At the far end of an overhead pusher, an ISO 606 10A chain (15.875 mm pitch, plates 15 mm high) turns back round a free-running wheel on a fixed 20 mm pin between two cheeks 60 mm apart. The chain runs midway between the cheeks, and its straight strand must lie 45.7 mm from the pin's axis; two bronze bushes, 28 mm outside, with flanges 36 mm in diameter and 3 mm thick, are pressed into the wheel from its ends and reach 15 mm in. Both strands can pull 1.5 kN at 46 rpm in cement dust, and 120 wheels are needed a year.

The strand's distance settles the tooth count: 18 teeth of 15.875 mm pitch have a pitch radius of 45.7 mm. The teeth are 8.2 mm wide and stand in the middle of the hub.

The hub is 53 mm long. With two 3 mm flanges it leaves 0.5 mm at each cheek. This full length puts the bushes at the ends, where they best hold the wheel upright, and leaves 23 mm between them for grease. The 28 mm bore needs no keyway. The hub's 50 mm diameter backs the flanges and clears the chain's plates by 13 mm.

The two strands load the pin with 3 kN, or 3,000 / (2 × 20 × 18) = 4.2 MPa on the bushes.

The wheel is turned from C45 bar. The teeth are milled, then induction hardened against dust and wear, and the bore is ground afterwards. The tooth gaps are milled with the standard 10A cutter, to ISO 606's root diameter of 91.42 − 10.16 = 81.3 mm; gaps 0.4 mm deeper would give the rollers no seat at the strand's 45.7 mm.

CAD program (CadQuery, mm):

```python
"""Pusher idler. The pin's axis is z; the hub runs from z = 0 to 53, and the chain's middle is at z = 26.5."""

import math
import cadquery as cq

LEAD_IN = 1
LUG_PLAY = 0.5  # between each bush's flange and its cheek
IDLER_BORE = 28
IDLER_BUSH_COLLAR = 3
CHAIN_PITCH, CHAIN_ROLLER, CHAIN_TOOTH = 15.875, 10.16, 8.2  # ISO 606
ROLLER_PLAY, SEAT_ANGLE, TOOTH_TAPER, TOOTH_TAPER_HEIGHT = 0.1, 66, 1, 4  # the play: by which the seat's radius exceeds the roller's
TUBE = 80
PLATE = 10
CHEEK_GAP = TUBE - 2 * PLATE
IDLER_ENDS = 2 * (IDLER_BUSH_COLLAR + LUG_PLAY)
TEETH, HUB, LENGTH = 18, 50, CHEEK_GAP - IDLER_ENDS

PITCH_RADIUS = CHAIN_PITCH / 2 / math.sin(math.pi / TEETH)
TIP_RADIUS = round(PITCH_RADIUS + CHAIN_PITCH / 4, 1)


def plain_bore(bore, length):
    """From the far end back to z = 0, with a lead-in at each end."""
    return [(bore / 2 + LEAD_IN / 2, length), (bore / 2, length - LEAD_IN / 2), (bore / 2, LEAD_IN / 2), (bore / 2 + LEAD_IN / 2, 0)]


def tooth_gap():
    """The upper half of the gap on +x, after ISO 606, with the roller on its root: the seat's centre and end, the flank's centre, and where it meets the tip circle."""
    seat_angle = math.radians(SEAT_ANGLE)
    centre, way = cq.Vector(PITCH_RADIUS + ROLLER_PLAY, 0), cq.Vector(-math.cos(seat_angle), math.sin(seat_angle))
    flank, tip = 0.12 * CHAIN_ROLLER * (TEETH + 2), TIP_RADIUS
    seat_end = centre + way * (CHAIN_ROLLER / 2 + ROLLER_PLAY)
    pivot = seat_end + way * flank
    swing = math.acos((tip ** 2 + pivot.Length ** 2 - flank ** 2) / (2 * tip * pivot.Length))
    angle = math.atan2(pivot.y, pivot.x) - swing
    return centre, seat_end, pivot, cq.Vector(tip * math.cos(angle), tip * math.sin(angle))


def sprocket_outside():
    """An idler's teeth stand in its middle."""
    tip, low = TIP_RADIUS, (LENGTH - CHAIN_TOOTH) / 2
    high = low + CHAIN_TOOTH
    return [
        (HUB / 2 - LEAD_IN, 0),
        (HUB / 2, LEAD_IN),
        (HUB / 2, low),
        (tip - TOOTH_TAPER_HEIGHT, low),
        (tip, low + TOOTH_TAPER),
        (tip, high - TOOTH_TAPER),
        (tip - TOOTH_TAPER_HEIGHT, high),
        (HUB / 2, high),
        (HUB / 2, LENGTH - LEAD_IN),
        (HUB / 2 - LEAD_IN, LENGTH),
    ]


centre, seat_end, pivot, tip = tooth_gap()
flank, root = (seat_end - pivot).Length, centre - cq.Vector((seat_end - centre).Length, 0)
flank_middle = pivot + ((seat_end + tip) * 0.5 - pivot).normalized() * flank
gap = (
    cq.Workplane("XY")
    .moveTo(seat_end.x, -seat_end.y)
    .threePointArc((root.x, root.y), (seat_end.x, seat_end.y))
    .threePointArc((flank_middle.x, flank_middle.y), (tip.x, tip.y))
    .lineTo(tip.x * 1.05, tip.y * 1.05)
    .lineTo(tip.x * 1.05, -tip.y * 1.05)
    .lineTo(tip.x, -tip.y)
    .threePointArc((flank_middle.x, -flank_middle.y), (seat_end.x, -seat_end.y))
    .close()
    .extrude(LENGTH)
)
gaps = cq.Workplane("XY").polarArray(0, 0, 360, TEETH).eachpoint(lambda loc: gap.val().moved(loc))

blank = (
    cq.Workplane("XZ")
    .polyline(sprocket_outside() + plain_bore(IDLER_BORE, LENGTH))
    .close()
    .revolve(360, (0, 0), (0, 1))
)

result = blank.cut(gaps)
```
